Eighty a year, for the wheels of a small skid-steered rover: a ring that closes each end of the rim and stops the tyre's bead from walking off sideways.

Measure from the rim's end face and the wheel's axis. The rim is printed plastic with a 50 mm bore, which should stay open. Its end has a recess 52.7 in diameter and 4 mm deep. The bead seat is 56 mm across and ends level with the face, as does the tyre's bead, whose flank rises from 65 mm diameter. The flank bulges 5.4 mm beyond the face, and the ring should stay inside that.

Turning on the spot pushes the tyre sideways with up to 30 N. The ring scrapes along gravel. It never has to come off.

The ring must lap the bead and stay within the tyre's bulge. A flange 64 mm across and 2.5 thick covers 4 mm of bead all round and stays nearly 3 mm inside the flank.

A spigot of 52.4 centres it in the 52.7 recess, which leaves 0.15 a side for glue. It is 3.7 long in a 4 mm recess, so the flange seats on the rim first. The bore is 50, flush with the rim's, which makes the spigot's wall 1.2 mm.

Gravel would soon wear a plastic edge, so I turn the ring from 6061 tube; little metal is wasted. Glue on about 560 mm² of spigot sees 30 / 560 = 0.05 MPa. The outer edges have 0.6 chamfers, and the spigot a 0.3 lead-in.

The model, in CadQuery:

```python
"""Bead ring."""

import cadquery as cq

RIM_BORE, RING_D, RING_T, RING_EDGE = 50, 64, 2.5, 0.6
RING_SPIGOT_D, RING_SPIGOT_L, RING_LEAD = 52.4, 4, 0.3

section = [
    (RIM_BORE / 2, RING_T - RING_EDGE),
    (RIM_BORE / 2, RING_LEAD - RING_SPIGOT_L),
    (RING_SPIGOT_D / 2 - RING_LEAD, RING_LEAD - RING_SPIGOT_L),
    (RING_SPIGOT_D / 2, 2 * RING_LEAD - RING_SPIGOT_L),
    (RING_SPIGOT_D / 2, 0),
    (RING_D / 2, 0),
    (RING_D / 2, RING_T - RING_EDGE),
    (RING_D / 2 - RING_EDGE, RING_T),
    (RIM_BORE / 2 + RING_EDGE, RING_T),
]
ring = cq.Workplane("XZ").polyline(section).close().revolve(360, (0, 0, 0), (0, 1, 0))

result = ring
```
